The shield behind a servo motor's winding holds the rear bearing and the power connector. Measure rearward from its front joint; x right seen from behind, y up. "x4" means each quarter turn.

- Shell: bore 86.2, 1 mm O-ring; four M5 x 110 screws at (20, 43) x4, heads at 33; 3 mm dowel at (-17, 43.5)
- Winding heads: to 16, diameter 80.7
- Bearing 15 x 35 x 11 from 26 to 37, free to slide, 160 N radial; wave spring behind it, 1.7 high fitted
- Next housing: flat joint at 40, centred in a 42 bore, 72 x 2 O-ring; M4 screws at (-25, 43.5) x4, entering 8
- Connector: centre x -9, 24.5 back, seat 47.2 above the axis; 25.6 square base, M2.5 screws on a 19.8 square entering 3.5, leads through the middle
- Sensor lead passes at (27, 15.5); an M4 earth lug is needed inside

Outline: 96 square with 18 mm corner channels. IP65, 115 °C, 20,000 a year.

Two sealed joints, a bearing and a connector meet here, so I cast the shape in A380 and machine only the mating faces and the holes. Lip and bearing seat are turned in one chucking.

A 3 mm floor carries a hub 42 mm across. Its seat is 35.02, so the bearing slides as the shaft grows, and a shoulder bored to 28 backs the spring. Behind the floor a spigot 2.5 high centres the next housing.

The tie screws' heads sink into pockets 7 deep, clear of the rear joint. Their holes, and the M4 threads for the next housing, lie outside the sealing rings.

On top, a 27 mm square seat is milled at 47.2, with a 16 mm hole for the leads. The M2.5 holes must stay blind to keep water out. A flat pad inside the wall leaves 0.9 mm under them, which is thin, so drilling depth needs watching. The earth lug sits on a 10 mm boss, faced to bare metal.

CAD program (CadQuery, mm):

```python
"""Rear shield."""

import math
import cadquery as cq

FRAME, FLAT, CHANNEL_R, EDGE_R = 96, 60, 7.5, 1.5
HALF = FRAME / 2
FRONT_L = 38
SHELL_L = 65
REAR_L = 40
SEAM = 0.35
REAR_Z = FRONT_L + SHELL_L
DRAFT = 0.75
CORE_DRAFT = 1.3
BOSS_DRAFT = 3
STOCK, LEAD_IN, CAST_R, CORE_R = 0.5, 0.5, 1.5, 0.8
WALL, WEB, PIN_REACH = 2.5, 3, 2.9  # a tapped hole is cored less than 3 diameters deep
RELIEF_SKIN = 1.5
RELIEF_R = 2.3
SHIELD_WALL_D = 87.6
SCREW_FLOOR = 4.5
RELIEF_AT, RELIEF_D, SIDE_PIN_AT, SIDE_PIN_D, SIDE_PIN_L = (-24.4, 42.3), 7, (-14, 43), 3, 6  # round cores, where no pocket fits
REAR_REGISTER = 86.2
LIP_L = 2.8
LIP_LEAD_IN = 0.3
LIP_T = 1.2
REAR_ROOM_R = REAR_REGISTER / 2 - LIP_T
TIE_AT = (20, 43)
TIE_HOLE = 5.5
TIE_POCKET_W, TIE_POCKET_L = 10.5, 7
COVER_SCREW_AT = (25, 43.5)
SEGMENT_SCREW_AT = (-COVER_SCREW_AT[0], COVER_SCREW_AT[1])
SCREW_D = 4
BOSS_L, BOSS_THREAD, BOSS_DRILL = 12, 14, 16  # tap and drill run out of a boss into its pocket
DOWEL_AT = (-17, 43.5)
DOWEL_D = 3
DOWEL_DEEP = 5
REAR_BEARING, REAR_BEARING_Z, WAVE_H = (15, 35, 11), 26, 1.7  # 6202, sliding under a wave spring
REAR_SEAT_D, REAR_HUB_D, REAR_HUB_Z, REAR_SHOULDER_D = 35.02, 42, 25, 28
REAR_SHOULDER_Z = REAR_BEARING_Z + REAR_BEARING[2] + WAVE_H
SPIGOT_D, SPIGOT_L, REGISTER_PLAY = 42, 2.5, 0.06
EARTH_AT = (14, 28)
EARTH_BOSS_D = 10
EARTH_Z = 27.5
EARTH_THREAD = 7.8
EARTH_DRILL = 9.5
SENSOR_HOLE_AT, SENSOR_HOLE = (27, 15.5), 7
POWER_X = -9
POWER_Z = 127.5
SEAT_Y = 47.2
SEAT_W = 27
SEAT_R = 4.5
BASE_HOLES = 19.8
BASE_SCREW_D = 2.5
BASE_THREAD, BASE_DRILL, BASE_PAD, BASE_PAD_R, LEAD_HOLE = 4.3, 5, 0.6, 10, 16


def polar(r, angle):
    return r * math.cos(math.radians(angle)), r * math.sin(math.radians(angle))


def round_about(at, count=4):
    """A place, repeated evenly about the axis."""
    return [polar(math.hypot(*at), math.degrees(math.atan2(at[1], at[0])) + k * 360 / count) for k in range(count)]


TIES = round_about(TIE_AT)
SEGMENT_SCREWS = round_about(SEGMENT_SCREW_AT)
BASE_SCREWS = round_about((BASE_HOLES / 2, BASE_HOLES / 2))


def placed(solid, points, plane="XY"):
    """Copies of a solid at points of a plane."""
    return cq.Workplane(plane).pushPoints(points).eachpoint(lambda loc: solid.val().moved(loc), True)


def spun(solid, angle):
    return solid.rotate((0, 0, 0), (0, 0, 1), angle)


def body_outline():
    a, b = HALF, FLAT / 2
    cross = [(a, -b), (a, b), (b, b), (b, a), (-b, a), (-b, b), (-a, b), (-a, -b), (-b, -b), (-b, -a), (b, -a), (b, -b), (a, -b)]
    outline = (
        cq.Sketch()
        .polygon(cross)
        .vertices("not (>X or <X or >Y or <Y)")
        .fillet(CHANNEL_R)
        .reset()
        # round every outer corner
        .vertices(">X or <X or >Y or <Y")
        .fillet(EDGE_R)
        .reset()
    )
    return cq.Workplane("XY").placeSketch(outline)


def oblong(x0, y0, x1, y1, r):
    outline = cq.Sketch().push([((x0 + x1) / 2, (y0 + y1) / 2)]).rect(x1 - x0, y1 - y0).reset().vertices().fillet(r).reset()
    return cq.Workplane("XY").placeSketch(outline)


def drafted(outline, wide_z, narrow_z, angle, end_r=0, end_chamfer=0):
    """A prism that narrows from one height to the other, with its narrow end rounded or chamfered."""
    prism = outline.extrude(abs(narrow_z - wide_z), taper=angle)
    if end_r:
        prism = prism.faces(">Z").edges().fillet(end_r)
    if end_chamfer:
        prism = prism.faces(">Z").edges().chamfer(end_chamfer)
    if narrow_z < wide_z:
        prism = prism.mirror("XY")
    return prism.translate((0, 0, wide_z))


def turned(*profile):
    """A solid of revolution about z, from corners given as (diameter, z)."""
    return cq.Workplane("XZ").polyline([(d / 2, z) for d, z in profile]).close().revolve(360, (0, 0), (0, 1))


def drafted_disc(d, wide_z, narrow_z, angle, end_r=0):
    """A round core that narrows from one height to the other, with its narrow end rounded."""
    narrow_d = d - 2 * abs(narrow_z - wide_z) * math.tan(math.radians(angle))
    core = turned((0, wide_z), (d, wide_z), (narrow_d, narrow_z), (0, narrow_z))
    if end_r:
        core = core.faces(">Z" if narrow_z > wide_z else "<Z").edges().fillet(end_r)
    return core


def boss(d, root_z, tip_z, root_r=1.2):
    """A round boss that grows from a floor with a fillet."""
    high = tip_z - root_z
    foot, sunk = d / 2 + root_r + 0.3, root_z - math.copysign(0.5, high)
    tip_r = d / 2 - abs(high) * math.tan(math.radians(BOSS_DRAFT))
    half = (
        cq.Sketch()
        .polygon([(0, sunk), (foot, sunk), (foot, root_z), (d / 2, root_z), (tip_r, tip_z), (0, tip_z), (0, sunk)])
        .vertices(cq.selectors.NearestToPointSelector((d / 2, root_z, 0)))
        .fillet(root_r)
        .reset()
    )
    return cq.Workplane("XZ").placeSketch(half).revolve(360, (0, 0), (0, 1))


def cored(d, mouth_z, end_z):
    """What a core pin leaves, with the draft that its depth asks for."""
    return drafted_disc(d, mouth_z, end_z, round(9.5 / math.sqrt(abs(end_z - mouth_z)), 1))


def cored_start(d, mouth_z, way):
    return cored(d, mouth_z, mouth_z + way * PIN_REACH * d)


def relief(end, kept_d, mouth_z, floor_z, skin=RELIEF_SKIN):
    """A pocket in the right (1) or left (-1) end of the top flat, outside the circle that is kept."""
    side, top, kept_r = FLAT / 2 - skin, HALF - skin, kept_d / 2
    # centres of the corner rounds
    x, y, r = side - RELIEF_R, top - RELIEF_R, kept_r + RELIEF_R
    inner_x, low_y = math.sqrt(r**2 - y**2), math.sqrt(r**2 - x**2)
    outline = (
        cq.Workplane("XY")
        .moveTo(x, top)
        .lineTo(inner_x, top)
        .tangentArcPoint((inner_x * kept_r / r, y * kept_r / r), relative=False)
        .tangentArcPoint((x * kept_r / r, low_y * kept_r / r), relative=False)
        .tangentArcPoint((side, low_y), relative=False)
        .lineTo(side, y)
        .tangentArcPoint((x, top), relative=False)
        .close()
    )
    pocket = drafted(outline, mouth_z, floor_z, CORE_DRAFT, CORE_R)
    return pocket if end > 0 else pocket.mirror("YZ")


PITCH = {2.5: 0.45, 3: 0.5, 4: 0.7, 5: 0.8, 6: 1}  # ISO 261 coarse
POINT = math.tan(math.radians(20)) / 2  # height of a 140 degree drill point, in diameters
REAM = 0.2


def blind_hole(d, deep, drill_d, drilled, z, way):
    """A tapped or reamed hole with the rest of its drilled hole, from the face at z; way is 1 or -1 along z."""
    corners = [(0, 0), (d + LEAD_IN, 0), (d, LEAD_IN / 2), (d, deep), (drill_d, deep), (drill_d, drilled), (0, drilled + POINT * drill_d)]
    return turned(*[(across, z + way * down) for across, down in corners])


def tapped(d, deep, drilled, z, way):
    return blind_hole(d, deep, d - PITCH[d], drilled, z, way)


def dowel_hole(z, way):
    return blind_hole(DOWEL_D, DOWEL_DEEP, DOWEL_D - REAM, DOWEL_DEEP + 1, z, way)


def seat_plane(x, z):
    """A connector's seat on top of a casting."""
    return cq.Plane(origin=(x, SEAT_Y, z), xDir=(1, 0, 0), normal=(0, 1, 0))


def lip(register, z, way):
    """The outline of a shield's centring lip, from its tip to the joint face at z."""
    d, tip = register - REGISTER_PLAY, z + way * LIP_L
    return [(d - 2 * LIP_LEAD_IN, tip), (d, tip - way * LIP_LEAD_IN), (d, z)]


def rear_room_outline():
    """The inside of the rear shield, with a flat pad that keeps the connector screws' holes blind"""
    pad_y, r = REAR_ROOM_R - BASE_PAD, REAR_ROOM_R - BASE_PAD_R
    y = pad_y - BASE_PAD_R
    x = math.sqrt(r**2 - y**2)
    end_x, end_y = x * REAR_ROOM_R / r, y * REAR_ROOM_R / r
    return (
        cq.Workplane("XY")
        .moveTo(x, pad_y)
        .lineTo(-x, pad_y)
        .tangentArcPoint((-end_x, end_y), relative=False)
        .threePointArc((0, -REAR_ROOM_R), (end_x, end_y))
        .tangentArcPoint((x, pad_y), relative=False)
        .close()
    )


def rear_shield_casting():
    floor, back, pocket_z = REAR_L - WEB, REAR_L + STOCK, REAR_L - TIE_POCKET_L
    x, y, w = *TIE_AT, TIE_POCKET_W / 2
    casting = drafted(body_outline(), -STOCK, back, DRAFT, end_chamfer=SEAM + STOCK)
    casting = casting.union(boss(REAR_REGISTER + 2 * STOCK, -STOCK, -LIP_L - STOCK, CORE_R))
    room = drafted(rear_room_outline(), -LIP_L - STOCK, floor, CORE_DRAFT, CAST_R)
    room = room.cut(placed(drafted_disc(TIE_POCKET_W + 2 * WALL, floor + 1, pocket_z - WEB, BOSS_DRAFT, CAST_R), TIES))
    casting = casting.cut(room)
    # bearing hub, spigot and earth boss
    casting = (
        casting.union(boss(REAR_HUB_D, floor, REAR_HUB_Z))
        .union(boss(SPIGOT_D + 3 * STOCK, back, back + SPIGOT_L))
        .cut(drafted_disc(REAR_SEAT_D - STOCK, REAR_HUB_Z, REAR_SHOULDER_Z - STOCK, 2, CORE_R))
        .cut(drafted_disc(REAR_SHOULDER_D - 2 * STOCK, REAR_SHOULDER_Z - STOCK, back + SPIGOT_L, BOSS_DRAFT))
        .union(boss(EARTH_BOSS_D, floor, EARTH_Z - STOCK).translate((*EARTH_AT, 0)))
        .cut(drafted_disc(SENSOR_HOLE, floor, back, 2 * BOSS_DRAFT).translate((*SENSOR_HOLE_AT, 0)))
    )
    # pockets for the heads of the tie screws
    tie_pocket = drafted(oblong(x - w, y - w, x + w, FRAME, w - 0.5), back, pocket_z, 2)
    for angle in (0, 90, 180, 270):
        casting = casting.cut(spun(tie_pocket, angle))
    # cored bosses and pockets
    mouth, boss_z = -STOCK - CORE_R, REAR_L - BOSS_L
    casting = casting.cut(placed(cored_start(SCREW_D - 1.2, back, -1), SEGMENT_SCREWS))
    casting = casting.cut(placed(cored(SIDE_PIN_D, back, REAR_L - SIDE_PIN_L), round_about(SIDE_PIN_AT)))
    right = relief(1, SHIELD_WALL_D, mouth, pocket_z - SCREW_FLOOR)
    for angle in (0, 90, 180, 270):
        casting = casting.cut(spun(right, angle))
    left = relief(-1, SHIELD_WALL_D, mouth, boss_z)
    for angle in (90, 180, 270):
        casting = casting.cut(spun(left, angle))
    return casting.cut(drafted_disc(RELIEF_D, -STOCK, boss_z, CORE_DRAFT, CORE_R).translate((*RELIEF_AT, 0)))


def rear_bore():
    """Bearing seat and the wave spring's shoulder, from the front."""
    return [(REAR_SEAT_D + 2 * LEAD_IN, REAR_HUB_Z), (REAR_SEAT_D, REAR_HUB_Z + LEAD_IN), (REAR_SEAT_D, REAR_SHOULDER_Z),
            (REAR_SHOULDER_D, REAR_SHOULDER_Z), (REAR_SHOULDER_D, REAR_L + SPIGOT_L + 1)]


spigot, end = SPIGOT_D - REGISTER_PLAY, REAR_L + SPIGOT_L
seat = seat_plane(POWER_X, POWER_Z - REAR_Z)
shield = (
    rear_shield_casting()
    .intersect(turned((0, -LIP_L), *lip(REAR_REGISTER, 0, -1), (2 * FRAME, 0), (2 * FRAME, REAR_L), (spigot, REAR_L), (spigot, end - LEAD_IN),
                      (spigot - 2 * LEAD_IN, end), (0, end)))
    .cut(turned((0, REAR_HUB_Z), *rear_bore(), (0, end + 1)))
    .cut(cq.Workplane("XY").pushPoints(TIES).circle(TIE_HOLE / 2).extrude(REAR_L))
    .cut(dowel_hole(0, 1).translate((*DOWEL_AT, 0)))
    .cut(placed(tapped(SCREW_D, BOSS_THREAD, BOSS_DRILL, REAR_L, -1), SEGMENT_SCREWS))
    .cut(cq.Workplane("XY", origin=(*EARTH_AT, EARTH_Z - 1)).circle(EARTH_BOSS_D / 2).extrude(1))
    .cut(tapped(SCREW_D, EARTH_THREAD, EARTH_DRILL, EARTH_Z, 1).translate((*EARTH_AT, 0)))
)
# seat of the power connector
seat_outline = cq.Sketch().rect(SEAT_W, SEAT_W).vertices().fillet(SEAT_R).reset()
shield = (
    shield.cut(cq.Workplane(seat).placeSketch(seat_outline).extrude(1))
    .cut(cq.Workplane(seat).circle(LEAD_HOLE / 2).extrude(-12))
    .cut(placed(tapped(BASE_SCREW_D, BASE_THREAD, BASE_DRILL, 0, -1), BASE_SCREWS, seat))
)

result = shield
```
